Pads in an arm brace must stay put in use and peel off for washing. This piece holds the upper-arm pad to one wing of its plastic cuff. Angles are measured round the arm's centre from the direction of the brace's bar.

- Inside of the wing: 50 mm radius.
- Outside of the pad: 48 mm radius, faced with loop fabric.
- A strap slot opens through the wing at 71°. The strap in it also has a loop face, and must run freely.
- Bare wing surface is available from 24° up to the slot, over at least 60 mm along the arm.
- It stays on the cuff when the pad is pulled away, in sweat and damp.
- There is one on each wing, so 2,000 a year.

Loop fabric on the pad calls for hooks on the cuff. The patch is self-adhesive nylon hook tape, 2 mm thick, which fills the space between the 50 mm wing and the 48 mm pad.

It lies from 47° to 63°. That end is 8° short of the slot, or about 7 mm along the wing, so the hooks do not catch the strap where it turns through. The arc is about 14 mm long and the patch is 35 mm wide, which gives roughly 480 mm² of hooks on each wing.

The tape is hot-cut to a plain rectangle, which also seals its edges against fraying. It is flexible enough to take the wing's curve as it is pressed on.

The model, in build123d:

```python
"""Upper patch."""

from build123d import *

TOP_R = 48
WIDE_STRAP = 40
PATCH_T, PATCH_ANGLES, PATCH_MARGIN = 2, (47, 63), 2.5


def band(r0, r1, a0, a1):
    """Part of a ring, between two radii and two angles."""
    with BuildSketch() as sketch:
        with BuildLine():
            inner = CenterArc((0, 0), r0, a0, a1 - a0)
            outer = CenterArc((0, 0), r1, a0, a1 - a0)
            Line(inner @ 0, outer @ 0)
            Line(inner @ 1, outer @ 1)
        make_face()
    return sketch.sketch


def wrapped(r0, r1, angles, width):
    with BuildPart() as part:
        extrude(band(r0, r1, *angles), width / 2, both=True)
    return part.part


r = TOP_R
strap = WIDE_STRAP

result = wrapped(r, r + PATCH_T, PATCH_ANGLES, strap - 2 * PATCH_MARGIN)
```
